A gripper's push rod passes from a dry drive into pool water. Its O-rings need a smooth surface to slide on that does not corrode, set into an anodised aluminium body.

Measured from the dry end of the seat:
- seat bore 12 mm, from 0 to a shoulder at 10.5; then a 9.2 hole to 15.5, where the water begins
- static O-ring 9.5 × 1.5 toward the body
- rod 5.97 mm, with two O-rings 4.5 × 1 in grooves from 1.0 to 5.0; it moves 9.2 forward from there
- fitted from the dry side

Water may be borated, at 50 °C, with gamma radiation, and reaches 3 bar in test. 20 a year.

The travel fixes the length. The rod's seals sweep from 1.0 to 14.2, so the liner fills the whole 15.5 and they never leave its bore.

PPSU stands hot water and radiation and contains no glass fibre that would wear the O-rings. It is turned from rod.

The rear part is 12.07 across, a press fit in the 12 mm seat. Pressing closes the bore by about the whole 0.07 of the fit, so I turn it to 6.1. The rod's cord of 1 mm then has about 0.77 left, a squeeze of just under a quarter; in the narrow front part, which is not pressed, it has 0.8, a squeeze of a fifth. A 0.5 chamfer at the dry end lets the seals in.

A groove near the shoulder takes the static O-ring. Beyond it the liner narrows to 9 and reaches through to the water.

Water pushes it back toward the dry side with 0.3 × 85 mm² = 25 N. Only the press fit resists that, so the fit must not be eased.

The part in OpenSCAD (millimetres):

```openscad
// Rod liner; z runs toward the water, and the dry end of the seat lies at z = 9.5.

$fn = 96;

LEAD_IN = 0.5;
GROOVE = 2.15;
ROD_D = 6;
ROD_BORE = 9.5;
// a plastic liner in the body, in which the rod and its O-rings slide
GLAND_D = 12;
GLAND_FLOOR = 20;
GLAND_NOSE = 9;
GLAND_SEAL = 16.5;
YOKE_WINDOW = [25, 52, 8];

d = GLAND_D + 0.07;
bore = ROD_D + 0.1;
end = YOKE_WINDOW[0];
groove_d = GLAND_D - 2.5;
chamfer = 0.3;

module liner() {
    rotate_extrude()
        polygon([
            // lead-in for the rod
            [bore / 2, ROD_BORE + LEAD_IN],
            [bore / 2 + LEAD_IN, ROD_BORE],
            [d / 2, ROD_BORE],
            // O-ring groove
            [d / 2, GLAND_SEAL],
            [groove_d / 2, GLAND_SEAL],
            [groove_d / 2, GLAND_SEAL + GROOVE],
            [d / 2, GLAND_SEAL + GROOVE],
            // shoulder on the gland floor
            [d / 2, GLAND_FLOOR - chamfer],
            [d / 2 - chamfer, GLAND_FLOOR],
            [GLAND_NOSE / 2, GLAND_FLOOR],
            // nose
            [GLAND_NOSE / 2, end - chamfer],
            [GLAND_NOSE / 2 - chamfer, end],
            [bore / 2, end]
        ]);
}

liner();
```
